Please design the inboard half of a split wheel rim for an outdoor robot. The outboard half, a spoked disc, exists. Measure from the joint face between them, inboard positive, about the wheel axis.

The disc has a spigot of 198.4 mm diameter, 2 mm long, that ends in the joint face, and eight M4 threads evenly spaced on a 187 mm circle, open to the inboard side. The tyre is a 3.50-8 with a tube: bead seat 202.4 mm, inboard lip 246 mm in diameter with its inner face at 55 mm. The valve stem needs an 8.5 mm passage at 37 mm, between two screws. The robot's body begins at 70 mm.

At 1.5 bar the sidewalls push the two lips apart with about 6.8 kN. Jolts put 950 N on the wheel. It runs in rain and grit. Two per robot, 200 a year.

This is a ring with a flange at each end, one turned inward for the screws and one outward for the tyre. Cut from solid bar, most of a 246 mm blank would become chips. I cast it in sand as a plain A356 ring, turn it all over, drill it in a jig, engrave it and coat it black.

The wall is 3.7 mm thick under the bead seat. The tyre lip is 5 mm. Spread round the bead, 6.8 kN is about 10.7 N per mm. On an 11 mm lever that bends the lip with 28 MPa. The screw flange is also 5 mm and reaches in to 172 mm diameter. Eight 4.5 mm holes pass the screws, each pulled with about 850 N. Whoever loosens them with the tyre inflated lets the halves fly apart, so DEFLATE TYRE FIRST is engraved on the screw flange's inboard face, between two screws, 0.3 mm deep in letters 4 mm high. The words follow the flange's curve and keep 5 mm from the wall, so that the cutter, 55 mm down the bore, clears it. They stand one gap away from the valve, whose stem would hide them.

A thin collar, 1.8 mm long and 198.6 mm inside, slips over the disc's spigot. It centres the halves and stops 0.2 mm short, so the joint faces always meet first. The lip's edges are chamfered by 1 mm.

The part in build123d (millimetres):

```python
"""Rim barrel. z runs outboard along the wheel axis; the joint face lies at z = 13."""

from math import cos, radians, sin
from build123d import *

RIM_R = 123
WINDOW_R = 97
RIM_IN = -47
RIM_LIP = 5
BEAD_R, RIM_BORE = 101.2, 86  # the 202.4 bead seat of a standard 8 inch rim
RIM_SPLIT = 13
RIM_FLANGE = 5
SPOKES = 8
RIM_PCD = 187
ADD = Mode.ADD
CUT = Mode.SUBTRACT
CENTRE = [(0, 0)]
CLEAR = {2: 2.4, 3: 3.4, 4: 4.5, 5: 5.5, 6: 6.6, 8: 9}


def side(x, s=1):
    """Upright plane at x that looks along s * x; its second axis is z."""
    return Plane((x, 0, 0), x_dir=(0, s, 0), z_dir=(s, 0, 0))


def polar(r, angle):
    return r * cos(radians(angle)), r * sin(radians(angle))


def circle_of(count, pcd, start=45):
    return [polar(pcd / 2, start + k * 360 / count) for k in range(count)]


def rod(d, z0, z1, spots=CENTRE, plane=Plane.XY, mode=ADD):
    with Locations(*[plane.location * Pos(x, y, (z0 + z1) / 2) for x, y in spots]):
        Cylinder(d / 2, abs(z1 - z0), mode=mode)


def hole(d, z0, z1, spots=CENTRE, plane=Plane.XY):
    rod(d, z0, z1, spots, plane, CUT)


def turned(profile, mode=ADD, plane=Plane.XY):
    """A profile of (radius, z) revolved about the plane's normal."""
    with BuildSketch(Plane.XZ) as outline:
        Polygon(*profile, align=None)
    revolve(plane.location * outline.sketch, Axis(plane.origin, plane.z_dir), mode=mode)


RIM_BOLTS = circle_of(SPOKES, RIM_PCD, -2.2)
VALVE_Z, VALVE_HOLE = -24, Plane(Rot(0, 0, 22) * side(0).location)
WARNING_R, WARNING = 89.5, {"DEFLATE": 36.1, "TYRE": 21.9, "FIRST": 10.4}  # each word's angle, seen from inboard; they lie between two screws

lip, under = RIM_IN + RIM_LIP, RIM_SPLIT - RIM_FLANGE
with BuildPart() as barrel:
    turned([(RIM_BORE, under), (WINDOW_R + 0.5, under), (WINDOW_R + 0.5, RIM_IN + 1.5), (WINDOW_R + 2, RIM_IN), (RIM_R - 1, RIM_IN), (RIM_R, RIM_IN + 1), (RIM_R, lip - 1), (RIM_R - 1, lip), (BEAD_R, lip),
            (BEAD_R, RIM_SPLIT + 1.8), (BEAD_R - 1.9, RIM_SPLIT + 1.8), (BEAD_R - 1.9, RIM_SPLIT), (RIM_BORE, RIM_SPLIT)])
    hole(CLEAR[4], under, RIM_SPLIT, RIM_BOLTS)
    hole(8.5, WINDOW_R - 2, BEAD_R + 1, [(0, VALVE_Z)], VALVE_HOLE)
    with BuildSketch(Plane((0, 0, under), x_dir=(1, 0, 0), z_dir=(0, 0, -1))):  # the screw flange's inboard face
        for word, angle in WARNING.items():
            with Locations(polar(WARNING_R, angle)):
                Text(word, 5.6, rotation=angle - 90)  # capitals 4 high
    extrude(amount=-0.3, mode=CUT)

result = barrel.part
```
